Design the catch that keeps a folding drone arm's latch lever shut. It must snap in by itself when the lever closes, and let go only when a thumb presses it toward the hinge.

Distances run outward along the arm from the hinge pin (x), and sideways from the arm's axis (s).

- Seat: a flat 10 wide at s 30, ending at x 116, with M3 threads at x 98 and 110.
- The shut lever lies between s 39 and 44. It has a window 10 wide from x 112 to 126. A square tooth, 3 wide, points back from the window's outer end to x 122.3.
- The lever opens away from the axis.
- Vibration in flight, spray and daily washing; gloved hands.
- 2,000 a year.

A leaf spring does this in one piece, with no pivot to clog. I use 301 spring strip, 0.6 mm thick and 7.5 mm wide, which leaves 1.25 mm on each side in the lever's window. It is cut and bent on a multi-slide, which suits a narrow strip with two bends.

The foot is screwed to the seat through two 3.2 mm holes. The leaf then turns outward at x 124 and passes through the window. Its eye is 3.8 mm wide for the 3 mm tooth, and its outer edge lies 0.15 mm beyond the tooth, so the lever has hardly any play.

The tooth stands 1.4 mm past the leaf, so with the leaf's own thickness the thumb has to push it back by 2 mm. Beyond the eye the tip slants toward the hinge. The closing tooth slides down this slope and pushes the leaf aside by itself. The same tip is the thumb's tab. The inside bend radius is 2.4 mm, four times the thickness, which is gentle for hard strip.

The model, in CadQuery:

```python
"""Lever catch. x is the brief's x, and its s runs along -y. A leaf screwed to the seat. Its eye snaps over the lever's square tooth, and lets go only when the thumb presses its tab inboard"""

import math
import cadquery as cq

SOCKET_FLAT = -30
CATCH_SCREWS = (98, 110)
CATCH_X = 124
CATCH_T = 0.6
CATCH_W = 7.5
TOOTH_W = 3
LEVER_FACE = -44

CATCH_BEND = 2.4
CATCH_EYE = (LEVER_FACE - 0.15, LEVER_FACE + 7.5)
CATCH_PATH = [(CATCH_SCREWS[0] - 5, SOCKET_FLAT - CATCH_T / 2), (CATCH_X, SOCKET_FLAT - CATCH_T / 2), (CATCH_X, LEVER_FACE - 3.5), (CATCH_X - 4, LEVER_FACE - 9)]


def side(offset):
    """The corners of one face of the leaf, offset outboard from the middle of the sheet."""
    start, corner, knee, tip = CATCH_PATH
    lean = math.atan2(knee[0] - tip[0], knee[1] - tip[1])
    return [
        (start[0], start[1] + offset),
        (corner[0] + offset, corner[1] + offset),
        (knee[0] + offset, knee[1] - offset * math.tan(lean / 2)),
        (tip[0] + offset * math.cos(lean), tip[1] - offset * math.sin(lean)),
    ]


def bends(corners):
    """Selects the edges across the sheet at its two bends."""
    first, second = (cq.selectors.NearestToPointSelector((x, y, 0)) for x, y in corners[1:3])
    return first + second


outer = side(CATCH_T / 2)
inner = side(-CATCH_T / 2)

# Sheet bent along the path; the inside of each bend is rounded first
leaf = (
    cq.Workplane("XY")
    .polyline(outer + inner[::-1])
    .close()
    .extrude(CATCH_W / 2, both=True)
    .edges(bends(inner))
    .fillet(CATCH_BEND)
    .edges(bends(outer))
    .fillet(CATCH_BEND + CATCH_T)
)

eye = cq.Workplane("XY", origin=(CATCH_X, sum(CATCH_EYE) / 2, 0)).box(2, CATCH_EYE[1] - CATCH_EYE[0], TOOTH_W + 0.8)

screw_holes = (
    cq.Workplane("XZ", origin=(0, SOCKET_FLAT + 1, 0))
    .pushPoints([(x, 0) for x in CATCH_SCREWS])
    .circle(3.2 / 2)
    .extrude(CATCH_T + 2)
)

result = leaf.cut(eye).cut(screw_holes)
```
